All cables of a palletizing robot end in a box on the flat back of its pedestal. Take the middle of the box's mouth as datum. The pedestal's cable window, 226 x 50 mm, is centred 26 mm below it, with M6 threads 150 to each side and 25 above and below the window's centre. Through the window come three power cables with M20 x 1.5 glands, three encoder cables with M16 x 1.5 glands and one M32 conduit fitting. The glands have up to 8 mm of thread and stand up to 27 mm high.

Two 4 mm lids, 142 mm high, close the mouth from x = -246 to 246 on a gasket and meet at x = 128. Their M5 screws lie at y = ±61 and x = -236, -118, 0, 118, 172 and 236. Sockets reach 16 mm in from the lid's outer face. Battery cells behind the right lid must be walled off from 400 V, with a way for their leads. A stop bracket begins 77.5 mm above the datum. The hall is dusty; 50 a year.

Two rooms, twelve lid screws and eleven seats in the floor would mean many welded pieces in a sheet-metal box. A sand casting in A356 forms them together, and a pattern is affordable for 50 a year.

The box is 496 x 146 x 100 mm. At that depth about 50 mm remain between sockets and gland tops for cables to turn. Draft thickens the wall from about 5 mm at the rim to 8.5 at the floor.

The floor is 7 mm thick, but bosses faced to 9 mm give the glands' 8 mm threads full hold and flat seats. All gland and conduit holes lie within the pedestal's window.

A 12 mm partition at x = 128 carries the edges of both lids with a 1 mm gap between them, so each presses on 5.5 mm of land. The leads pass through one 14 mm hole, drilled at 45° because a drill can reach it that way from the open battery room. Lugs in the walls take the M5 threads, 12 mm deep.

The part in FreeCAD (millimetres):

```python
"""Terminal box. z = 0 is the floor's outer face, on the pedestal; the datum in the middle of the mouth lies at z = 100, and y points up."""

import math
import FreeCAD as App
import Part
from FreeCAD import Vector

DRAFT = 1
G14 = 13.16  # ISO 228 G1/4
PITCH = {3: 0.5, 4: 0.7, 5: 0.8, 6: 1, 8: 1.25, 10: 1.5, 12: 1.75, 16: 2, 20: 2.5, G14: 1.337}
TAP_DRILL = {3: 2.5, 4: 3.3, 5: 4.2, 6: 5, 8: 6.8, 10: 8.5, 12: 10.2, 16: 14, 20: 17.5, G14: 11.8}
CLEAR = {3: 3.4, 4: 4.5, 5: 5.5, 6: 6.6, 8: 9, 10: 11, 12: 13.5, 16: 17.5, 20: 22}


def corners(x, y, centre=(0, 0)):
    return [(centre[0] + i * x, centre[1] + j * y) for i, j in ((1, 1), (-1, 1), (-1, -1), (1, -1))]


def shifted(points, by):
    return [(x + by[0], y + by[1]) for x, y in points]


WINDOW_Z = 100
BOX_SCREWS = corners(150, 25)  # about the window's centre, on the pedestal's M6 threads
BOX, BOX_WALL, BOX_FLOOR, BOX_Z = (496, 146, 100), 9, 7, 126
BOX_WINDOW, BOX_SEAT = (0, WINDOW_Z - BOX_Z), BOX_FLOOR + 2
POWER_GLANDS, SIGNAL_GLANDS = shifted([(-101, 11), (-68, -11), (-35, 11)], BOX_WINDOW), shifted([(102, 11), (76, -11), (50, 11)], BOX_WINDOW)  # of axes 1 to 3
POWER_GLAND, SIGNAL_GLAND = dict(thread=(20, 1.5), length=8, flats=25, height=27, cable=13), dict(thread=(16, 1.5), length=7, flats=19, height=23, cable=7)
CONDUIT_PORT, CONDUIT_HOLE = (9, BOX_WINDOW[1]), 32.5  # for an M32 fitting
BOX_BOSSES = {18: shifted(BOX_SCREWS, BOX_WINDOW), 28: POWER_GLANDS + SIGNAL_GLANDS, 42: [CONDUIT_PORT]}  # by diameter
LID_LUG = 7
LID_INSET = 2
PARTITION = (128, 12)
LEAD_HOLE = (60, 14)
LID_ROW, LID_COLUMNS, HATCH_COLUMNS = 61, (-236, -118, 0, 118), (172, 236)
LID_SCREWS, HATCH_SCREWS = [[(x, side * LID_ROW) for x in columns for side in (1, -1)] for columns in (LID_COLUMNS, HATCH_COLUMNS)]


def bore(d, z0, z1, at=((0, 0),)):
    return [Part.makeCylinder(d / 2, abs(z1 - z0), Vector(x, y, min(z0, z1))) for x, y in at]


def drilled_depth(d, depth):
    return math.ceil(depth + 3 * PITCH[d])


def tapped(d, face, depth, at=((0, 0),)):
    """Blind threads from the face, toward -z if depth is negative."""
    drilled = math.copysign(drilled_depth(d, abs(depth)), depth)
    return bore(d, face, face + depth, at) + bore(TAP_DRILL[d], face, face + drilled, at)


def drafted(points, radius, z0, z1):
    """A prism from z0 to z1 that narrows by the draft."""
    return Part.makeLoft([rounded(points, radius, z0), rounded(points, radius, z1, lean(z1 - z0))], True, True)


def cone(d, z0, z1, at=((0, 0),)):
    """Round bosses, d across at z0, that narrow by the draft toward z1."""
    return [Part.makeCone(d / 2, d / 2 - lean(z1 - z0), z1 - z0, Vector(x, y, z0)) for x, y in at]


def lean(height):
    return abs(height) * math.tan(math.radians(DRAFT))


def rounded(points, radius, z, inset=0):
    """A counterclockwise, right-angled outline with round corners, moved inward by the inset"""
    points = [Vector(x, y, z) for x, y in points]
    arcs = []
    for before, point, after in zip(points[-1:] + points[:-1], points, points[1:] + points[:1]):
        u = (point - before).normalize()
        v = (after - point).normalize()
        r = radius - inset if u.cross(v).z > 0 else radius + inset
        centre = point + (v - u) * radius
        arcs.append((centre - v * r, centre + (u - v) * (r / math.sqrt(2)), centre + u * r))
    edges = []
    for arc, following in zip(arcs, arcs[1:] + arcs[:1]):
        edges.append(Part.Arc(*arc).toShape())
        edges.append(Part.LineSegment(arc[2], following[0]).toShape())
    return Part.Wire(edges)


def box_room(x0, x1, columns):
    """The room from x0 to x1, round the lugs of the lids' screws"""
    wall_y = BOX[1] / 2 - BOX_WALL + LID_INSET
    lug_y = LID_ROW - LID_LUG
    side = [(x0, wall_y)] if columns[0] - LID_LUG > x0 else []
    for x in columns:
        left, right = x - LID_LUG, x + LID_LUG
        side += [(left, wall_y), (left, lug_y)] if left > x0 else [(x0, lug_y)]
        side += [(right, lug_y), (right, wall_y)] if right < x1 else [(x1, lug_y)]
    outline = [(x, -y) for x, y in side] + side[::-1]
    room = drafted(outline, 4, BOX[2] + 2, BOX_FLOOR)
    return room.makeFillet(2, [e for e in room.Edges if e.CenterOfMass.z < BOX_FLOOR + 0.01])


def terminal_box_casting():
    casting = drafted(corners(BOX[0] / 2, BOX[1] / 2), 10, -2, BOX[2] + 2)
    end = BOX[0] / 2 - BOX_WALL + LID_INSET
    casting = casting.cut(box_room(-end, PARTITION[0] - PARTITION[1] / 2, LID_COLUMNS))
    casting = casting.cut(box_room(PARTITION[0] + PARTITION[1] / 2, end, HATCH_COLUMNS))
    bosses = []
    for d, at in BOX_BOSSES.items():
        bosses += cone(d, BOX_FLOOR, BOX_SEAT, at)
    return casting.fuse(bosses).removeSplitter()


box = terminal_box_casting()
box = box.common(Part.makeBox(2 * BOX[0], 2 * BOX[1], BOX[2], Vector(-BOX[0], -BOX[1], 0)))

holes = bore(CLEAR[6], 0, BOX_SEAT, shifted(BOX_SCREWS, BOX_WINDOW))
holes += bore(POWER_GLAND["thread"][0], 0, BOX_SEAT, POWER_GLANDS)
holes += bore(SIGNAL_GLAND["thread"][0], 0, BOX_SEAT, SIGNAL_GLANDS)
holes += bore(CONDUIT_HOLE, 0, BOX_SEAT, [CONDUIT_PORT])
holes += tapped(5, BOX[2], -12, LID_SCREWS + HATCH_SCREWS)

LEAD_WAY = Vector(1, 0, 1).normalize()  # drilled aslant from the cells' room
holes.append(Part.makeCylinder(LEAD_HOLE[1] / 2, 40, Vector(PARTITION[0], 0, LEAD_HOLE[0]) - LEAD_WAY * 20, LEAD_WAY))

result = box.cut(holes).removeSplitter()
Part.show(result)
```
